The base carries a table-top robot arm. Datum: shoulder axis (x = y = 0, y rearward), table at z 0.

- Table: M8 at x ±75, y −65 and 85; Ø6 dowels at x ±80, y 10.
- Shoulder flange at z 135: Ø162, spigot Ø120, sixteen M4 on Ø150 from 11.25°, Ø4 pin at y 75. Its 80 mm square motor passes through and hangs to z 21.5.
- Stop block on top: M6 at x ±20, Ø8 dowels at x 0, all at y 94 and 118.
- Conduit pad, 78 × 48, at y 156: M4 at ±33, ±18 from its centre; opening 53 × 38, centred on x 7.5.
- Closing plates at y −80 and 180: M4 at (x, z) ±74, 125; ±60.5, 63; ±57.5, 5.5; 0, 5.5.
- Earth screw: M4 at y 50, inside.

Loads: 216 N m swing, 120 N m tipping, one 35 kN blow on the stop block. Dry; 400 a year.

The shape is a hollow box with seats on four sides. Sand casting in A356 round one core suits 400 a year, and milling then cuts the seats.

Walls and floor are 4 mm, the deck 7. Under the stop block a rib from wall to wall makes the deck 14 thick, so that dowels and M6 threads have depth for the blow.

The foot is 180 wide and 15 thick. The body narrows to 126 above it, which leaves the M8 washers a flat seat, and an S-curve widens it to 168 for the flange.

The rear stays open for the core and for wiring. At the front a cast wall, 4 thick, braces the flanks against the swing torque, so the closing plate carries nothing. A Ø70 window in it supports the core.

Ribs inside give each plate screw its thread. One floor rib has a spot face for the earth screw.

CAD program (FreeCAD, mm):

```python
"""Base."""

import math
import FreeCAD as App
import Part
from FreeCAD import Vector


def circle_of(count, diameter, first=0.0, centre=(0, 0)):
    """Points evenly spaced on a bolt circle."""
    return [polar(diameter / 2, first + 360 * k / count, centre) for k in range(count)]


def polar(radius, angle, centre=(0, 0)):
    return centre[0] + radius * math.cos(math.radians(angle)), centre[1] + radius * math.sin(math.radians(angle))


def pairs(xs, y):
    """Points at each x, at y on both sides of the middle line."""
    return [(x, side * y) for x in xs for side in (-1, 1)]


PITCH = {3: 0.5, 4: 0.7, 5: 0.8, 6: 1.0, 8: 1.25}
CLEAR = {3: 3.4, 4: 4.5, 5: 5.5, 6: 6.6, 8: 9}
WIDE_FIT = 0.12  # added to seats over 100, which are milled
LEAD = 0.5  # lead-in chamfers
BREAK = 0.4  # on the castings' cut edges that a hand meets
CAST_WALL = 4
CAST_FILLET = 3
STOCK = 2.5
BASE_FRONT, BASE_H = -80, 135
BASE_REAR = 180
WAIST, SHOULDER, FOOT = 63, 84, 90  # half widths
WAIST_TOP, SHOULDER_LOW = 42, 118  # the S-curve between waist and shoulder
CORNER_R, CORNER_Z = 14, 122
FOOT_T, FOOT_R, FOOT_FLAT, FOOT_LEDGE = 15, 5, 66.5, 2  # the foot's top is milled outward of FOOT_FLAT
DECK_Z, FLOOR_Z, RIB_R = 128, 4, 5  # inside of the base
WINDOW_D, WINDOW_Z = 70, 70  # a cast wall behind the front plate braces the flanks against the arm's swing; the core's print passes its window
FOOT_BOLTS = [(x, y) for x in (-75, 75) for y in (-65, 85)]  # 150 x 150 robot mounting pattern, M8
FOOT_DOWELS, DOWEL_D = [(-80, 10), (80, 10)], 6
PLATE_SCREWS = [(-74, 125), (-60.5, 63), (-57.5, 5.5), (0, 5.5), (57.5, 5.5), (60.5, 63), (74, 125)]  # x, z
PLATE_THREAD = 11
BLOCK_ROWS = (94, 118)
BLOCK_SCREWS = [(x, y) for x in (-20, 20) for y in BLOCK_ROWS]
BLOCK_PINS = [(0, y) for y in BLOCK_ROWS]
BLOCK_PIN_D = 8
DECK_RIB_Z, DECK_RIB_Y = 121, (86, 126)  # a rib from wall to wall takes the block's screws and dowels
PAD_Y = 156
PAD_SCREWS = pairs((-33, 33), 18)
DECK_HOLE, DECK_HOLE_X = (53, 38), 7.5  # passes the tie plate and the harness's sockets
BASE_EARTH, EARTH_Z, EARTH_SPOT = (0, 50), 9, 12  # earth screw on a bare spot face of the floor's rib
FAR = Vector(0, 1, 0)
FLANGE_SCREWS = circle_of(16, 150, 11.25)
FLANGE_SPIGOT = 120
FLANGE_PIN = (0, 75)
FLANGE_PIN_D = 4


def shifted(points, dx, dy=0.0):
    return [(x + dx, y + dy) for x, y in points]


def holes(d, z0, z1, at):
    """Upright cylinders between two heights."""
    return [Part.makeCylinder(d / 2, abs(z1 - z0), Vector(x, y, min(z0, z1))) for x, y in at]


def level_holes(d, y0, y1, at):
    """Cylinders along y, at points in x, z."""
    return [Part.makeCylinder(d / 2, abs(y1 - y0), Vector(x, min(y0, y1), z), FAR) for x, z in at]


def drilled_depth(m, thread):
    return thread + 3 * PITCH[m]


def seat(d, mouth, floor):
    """A bored seat with its lead-in, open upward."""
    return [
        Part.makeCylinder(d / 2, mouth - floor, Vector(0, 0, floor)),
        Part.makeCone(d / 2, d / 2 + LEAD, LEAD, Vector(0, 0, mouth - LEAD)),
    ]


def level(piece, z):
    """A piece's edges that lie flat at that height."""
    return [e for e in piece.Edges if abs(e.BoundBox.ZMin - z) < 0.01 and abs(e.BoundBox.ZMax - z) < 0.01]


def toward(centre, point, distance):
    """The point at a distance from the centre, on the way to another point."""
    way = point - centre
    return centre + way * (distance / way.Length)


def arc(centre, start, end):
    """The short arc about a centre between two points."""
    middle = toward(centre, (start + end) * 0.5, (start - centre).Length)
    return Part.Arc(start, middle, end).toShape()


def path(start, steps):
    """Edges from point to point; each step is an arc's centre, or None for a line, and the end."""
    edges = []
    for centre, end in steps:
        edges.append(arc(centre, start, end) if centre else Part.LineSegment(start, end).toShape())
        start = end
    return edges


def meet(a, ra, b, rb):
    """Where two circles in x, z cross, the lower point first."""
    way = b - a
    along = (ra ** 2 - rb ** 2 + way.Length ** 2) / (2 * way.Length)
    foot = toward(a, b, along)
    aside = Vector(-way.z, 0, way.x) * (math.sqrt(ra ** 2 - along ** 2) / way.Length)
    return sorted([foot - aside, foot + aside], key=lambda p: p.z)


def both_sides(right, bottom, top):
    """The face within the right side's edges, from bottom to top, their mirror image and the two edges across the middle."""
    left = [e.mirror(Vector(0, 0, 0), Vector(1, 0, 0)) for e in reversed(right)]
    return Part.Face(Part.Wire(right + [top] + left + [bottom]))


def across(point):
    """A level line from a point to its mirror image."""
    return Part.LineSegment(point, Vector(-point.x, point.y, point.z)).toShape()


def base_flank():
    """The S-curve of the right flank: its radius, the centres of its arcs and the point where they meet."""
    half, rise = (SHOULDER - WAIST) / 2, (SHOULDER_LOW - WAIST_TOP) / 2
    r = (half ** 2 + rise ** 2) / (2 * half)
    return r, Vector(WAIST + r, 0, WAIST_TOP), Vector(SHOULDER - r, 0, SHOULDER_LOW), Vector(WAIST + half, 0, WAIST_TOP + rise)


DECK_EDGE = SHOULDER - CORNER_R + math.sqrt(CORNER_R ** 2 - (BASE_H - CORNER_Z) ** 2)


def base_outline():
    """The base's outline in x, z."""
    ledge = FOOT_T + FOOT_LEDGE
    r, low, high, turn = base_flank()
    start, end = Vector(FOOT, 0, 0), Vector(DECK_EDGE, 0, BASE_H)
    right = path(start, [
        (None, Vector(FOOT, 0, FOOT_T)),
        (None, Vector(FOOT_FLAT, 0, FOOT_T)),
        (None, Vector(FOOT_FLAT, 0, ledge)),
        (None, Vector(WAIST, 0, ledge + CAST_FILLET)),
        (None, Vector(WAIST, 0, WAIST_TOP)),
        (low, turn),
        (high, Vector(SHOULDER, 0, SHOULDER_LOW)),
        (None, Vector(SHOULDER, 0, CORNER_Z)),
        (Vector(SHOULDER - CORNER_R, 0, CORNER_Z), end),
    ])
    return both_sides(right, across(start), across(end))


def base_room():
    """The cored room in x, z, with a rib behind each plate screw."""
    r, low, high, turn = base_flank()
    outer, inner = r + CAST_WALL, r - CAST_WALL
    middle_rib, foot_rib, waist_rib, shoulder_rib = [Vector(x, 0, z) for x, z in PLATE_SCREWS[3:]]

    # centres of the fillets between the ribs and the walls
    reach = RIB_R + CAST_FILLET
    floor, ceiling = FLOOR_Z + CAST_FILLET, DECK_Z - CAST_FILLET
    wall = WAIST - CAST_WALL - CAST_FILLET
    a = Vector(middle_rib.x + math.sqrt(reach ** 2 - (floor - middle_rib.z) ** 2), 0, floor)
    b = Vector(foot_rib.x - math.sqrt(reach ** 2 - (floor - foot_rib.z) ** 2), 0, floor)
    c = Vector(wall, 0, foot_rib.z + math.sqrt(reach ** 2 - (foot_rib.x - wall) ** 2))
    d, e = meet(low, outer + CAST_FILLET, waist_rib, reach)
    f = meet(high, inner - CAST_FILLET, shoulder_rib, reach)[0]
    g = Vector(shoulder_rib.x - math.sqrt(reach ** 2 - (ceiling - shoulder_rib.z) ** 2), 0, ceiling)

    start, end = toward(middle_rib, a, RIB_R), Vector(g.x, 0, DECK_Z)
    right = path(start, [
        (a, Vector(a.x, 0, FLOOR_Z)),
        (None, Vector(b.x, 0, FLOOR_Z)),
        (b, toward(foot_rib, b, RIB_R)),
        (foot_rib, toward(foot_rib, c, RIB_R)),
        (c, Vector(WAIST - CAST_WALL, 0, c.z)),
        (None, Vector(WAIST - CAST_WALL, 0, WAIST_TOP)),
        (low, toward(low, d, outer)),
        (d, toward(waist_rib, d, RIB_R)),
        (waist_rib, toward(waist_rib, e, RIB_R)),
        (e, toward(low, e, outer)),
        (low, toward(low, turn, outer)),
        (high, toward(high, f, inner)),
        (f, toward(shoulder_rib, f, RIB_R)),
        (shoulder_rib, toward(shoulder_rib, g, RIB_R)),
        (g, end),
    ])
    return both_sides(right, arc(middle_rib, start, Vector(-start.x, 0, start.z)), across(end))


def base_hollow():
    """The cored room, open at the rear, and the window in its front wall."""
    wall = BASE_FRONT + CAST_WALL
    hollow = base_room().translated(FAR * wall).extrude(FAR * (BASE_REAR + STOCK - wall))
    front = [e for e in hollow.Edges if abs(e.BoundBox.YMin - wall) < 0.01 and abs(e.BoundBox.YMax - wall) < 0.01]
    hollow = hollow.makeFillet(CAST_FILLET, front)
    window = level_holes(WINDOW_D, BASE_FRONT - STOCK, wall, [(0, WINDOW_Z)])
    return hollow.fuse(window[0])


def deck_rib():
    (front, rear), deep = DECK_RIB_Y, DECK_Z - DECK_RIB_Z
    half = SHOULDER - CAST_WALL + 1
    outline = [(front, DECK_RIB_Z), (rear, DECK_RIB_Z), (rear + deep, DECK_Z), (front - deep, DECK_Z), (front, DECK_RIB_Z)]
    section = Part.Face(Part.makePolygon([Vector(-half, y, z) for y, z in outline]))
    return section.extrude(Vector(2 * half, 0, 0))


def deck_hole():
    length, width = DECK_HOLE
    r, z = width / 2, DECK_Z - 1
    x0, x1 = DECK_HOLE_X - length / 2 + r, DECK_HOLE_X + length / 2 - r
    y0, y1 = PAD_Y - r, PAD_Y + r
    slot = Part.Wire([
        Part.LineSegment(Vector(x0, y0, z), Vector(x1, y0, z)).toShape(),
        Part.Arc(Vector(x1, y0, z), Vector(x1 + r, PAD_Y, z), Vector(x1, y1, z)).toShape(),
        Part.LineSegment(Vector(x1, y1, z), Vector(x0, y1, z)).toShape(),
        Part.Arc(Vector(x0, y1, z), Vector(x0 - r, PAD_Y, z), Vector(x0, y0, z)).toShape(),
    ])
    return Part.Face(slot).extrude(Vector(0, 0, BASE_H))


base = base_outline().translated(FAR * BASE_FRONT).extrude(FAR * (BASE_REAR - BASE_FRONT))
corners = [
    e for e in base.Edges
    if e.BoundBox.XLength < 0.01 and e.BoundBox.YLength < 0.01 and abs(e.CenterOfMass.x) > SHOULDER + 1
]
base = base.makeFillet(FOOT_R, corners)
ends = [e for e in base.Edges if e.BoundBox.YLength < 0.01 and e.CenterOfMass.z > FOOT_T + 0.1]
foot_top = [e for e in level(base, FOOT_T) if abs(e.CenterOfMass.x) > FOOT_FLAT + 1]
base = base.makeChamfer(BREAK, ends + level(base, 0) + foot_top)
base = base.cut(base_hollow())
base = base.fuse(deck_rib()).removeSplitter()

for tool in seat(FLANGE_SPIGOT + WIDE_FIT, BASE_H, DECK_Z - 1):
    base = base.cut(tool)
base = base.cut(deck_hole())

drilled = drilled_depth(4, PLATE_THREAD)
for tools in (
    holes(4, BASE_H, DECK_Z - 3, FLANGE_SCREWS + shifted(PAD_SCREWS, 0, PAD_Y)),
    holes(FLANGE_PIN_D, BASE_H, DECK_Z - 1, [FLANGE_PIN]),
    holes(EARTH_SPOT, EARTH_Z, EARTH_Z + RIB_R, [BASE_EARTH]),
    holes(4, 0, EARTH_Z, [BASE_EARTH]),
    holes(4 - PITCH[4], BASE_H, SHOULDER_LOW - 2, FLANGE_SCREWS),
    holes(6, BASE_H, DECK_RIB_Z, BLOCK_SCREWS),
    holes(BLOCK_PIN_D, BASE_H, DECK_RIB_Z, BLOCK_PINS),
    holes(CLEAR[8], 0, FOOT_T, FOOT_BOLTS),
    holes(DOWEL_D, 0, FOOT_T, FOOT_DOWELS),
    level_holes(4, BASE_FRONT, BASE_FRONT + PLATE_THREAD, PLATE_SCREWS),
    level_holes(4 - PITCH[4], BASE_FRONT, BASE_FRONT + drilled, PLATE_SCREWS),
    level_holes(4, BASE_REAR, BASE_REAR - PLATE_THREAD, PLATE_SCREWS),
    level_holes(4 - PITCH[4], BASE_REAR, BASE_REAR - drilled, PLATE_SCREWS),
):
    base = base.cut(tools)

result = base
Part.show(result)
```
